Beside a pneumatic lift, a small cable chain needs a seat on the carriage. The datum is the left edge and front face of the carriage's upright plate, with heights from the beam's middle. The plate's edge has M4 threads 6 mm behind the front face, 28 and 50 mm down. The chain's end link lies behind an upright surface 18 mm in front of that face and is held to it by four M3 screws and nuts; their pattern, 28 mm wide and 20 mm high, is centred 50.5 mm left and 39.5 mm down. In front of the plate a guide block stands 3 mm past its edge, down to 45 mm. Behind the plate, which is 12 mm thick, the slider stands 5 mm past its edge from 39 to 56 mm down. The lower part of the lifted unit comes up to 72 mm down, 2 mm inside the plate's edge, and reaches past that edge only below 84 mm. Half a kilogram of chain and lines stops at up to 50 m/s² sideways. The chain rises from its seat and loops over to the lifted unit, with its centre of mass about 150 mm above the beam's middle. 300 are made a year.

The guide block bars the straight way from the plate's edge to the chain's seat. The bracket therefore goes under it: the bend and the flange's front part lie between 48 and 78 mm down, 3 mm below the block and 6 mm above the part of the lifted unit that reaches past the edge.

Behind the block the flange runs up the plate's edge as a tab 10 mm wide, to reach the upper M4 screw, 1 mm clear of the block and of the slider. The web starts 12 mm outside the plate's edge where it passes the block, and so clears it by 9 mm. It carries the four M3 clearance holes; two more holes of 4 mm sit below them.

The side load is only 0.5 × 50 = 25 N. It acts in the web's plane but square to the flange, where 28 mm of lever to the screws gives 700 N mm, or 9 MPa over 30 mm of width. The chain's height counts for more: its centre of mass is 190 mm above the screws' middle, which gives 25 × 190 = 4750 N mm. If the chain's other end held none of that, the two screws, 22 mm apart, would pull with 216 N, and 20 mm of lever would bend the 10 mm tab with 4320 N mm, or 162 MPa. Sheet of 4 mm S355, laser-cut, bent once at 4 mm inside radius and zinc-plated, carries that at less than half its yield strength.

CAD program (CadQuery, mm):

```python
"""Lower bracket.

x points up, y right toward the plate, and z back. The origin is level with the beam's middle,
8 mm left of the plate's edge and 22 mm in front of its front face.
"""

import math
import cadquery as cq

BOTH = (-1, 1)
CLEAR = {2.5: 2.9, 3: 3.4, 4: 4.5, 5: 5.5, 6: 6.6, 8: 9}


def four(u, v, about=(0, 0)):
    return [(about[0] + a * u, about[1] + b * v) for a in BOTH for b in BOTH]


Z_AXIS_Y = -55
PAD_FACE = -8
BLOCK_BACK = 35
JOIN_FRONT = Z_AXIS_Y + BLOCK_BACK
JOIN_T = PAD_FACE - JOIN_FRONT
JOIN_X = 60
SIDE_SCREW_Z = (-50, -28)
FIXING_SCREW, FIXING_ACROSS, FIXING_ALONG = 3, 14, 10  # an end link's four holes
SHEET_T, BEND_R = 4, 4
BEND = SHEET_T + BEND_R
SHORT_CHAIN_X, LOWER_WEB_Y = -110.5, -42
LOWER_CHAIN_AT = (-39.5, SHORT_CHAIN_X + JOIN_X + BEND)

first, last = -78, -48

web = (
    cq.Workplane("XY")
    .polyline([(first, 0), (first, -76), (-7, -76), (-7, -13), (-16, -4), (last, -4), (last, 0)])
    .close()
    .extrude(SHEET_T)
    .edges("|Z and <Y")
    .fillet(1)
    .edges(cq.selectors.NearestToPointSelector((last, -4, SHEET_T / 2)))
    .fillet(1)
)

c = math.sqrt(0.5)
bend = (
    cq.Workplane("YZ", origin=(first, 0, 0))
    .moveTo(0, 0)
    .threePointArc((BEND * c, BEND - BEND * c), (BEND, BEND))
    .lineTo(BEND_R, BEND)
    .threePointArc((BEND_R * c, BEND - BEND_R * c), (0, SHEET_T))
    .close()
    .extrude(last - first)
)

flange = (
    cq.Workplane("XZ", origin=(0, BEND, 0))
    .polyline([(first, BEND), (first, 33), (-20, 33), (-20, 23), (last, 23), (last, BEND)])
    .close()
    .pushPoints([(z, PAD_FACE - JOIN_T / 2 - LOWER_WEB_Y) for z in SIDE_SCREW_Z])
    .circle(CLEAR[4] / 2)
    .extrude(SHEET_T)
    .edges("|Y and (>Z or >X)")
    .fillet(2)
    .edges(cq.selectors.NearestToPointSelector((last, BEND - SHEET_T / 2, 23)))
    .fillet(1)
)

holes = (
    cq.Workplane("XY")
    .pushPoints(four(FIXING_ALONG, FIXING_ACROSS, LOWER_CHAIN_AT))
    .circle(CLEAR[FIXING_SCREW] / 2)
    .extrude(SHEET_T)
    .pushPoints([(-68, s * FIXING_ACROSS + LOWER_CHAIN_AT[1]) for s in BOTH])
    .circle(4 / 2)
    .extrude(SHEET_T)
)

result = web.union(bend).union(flange).cut(holes)
```
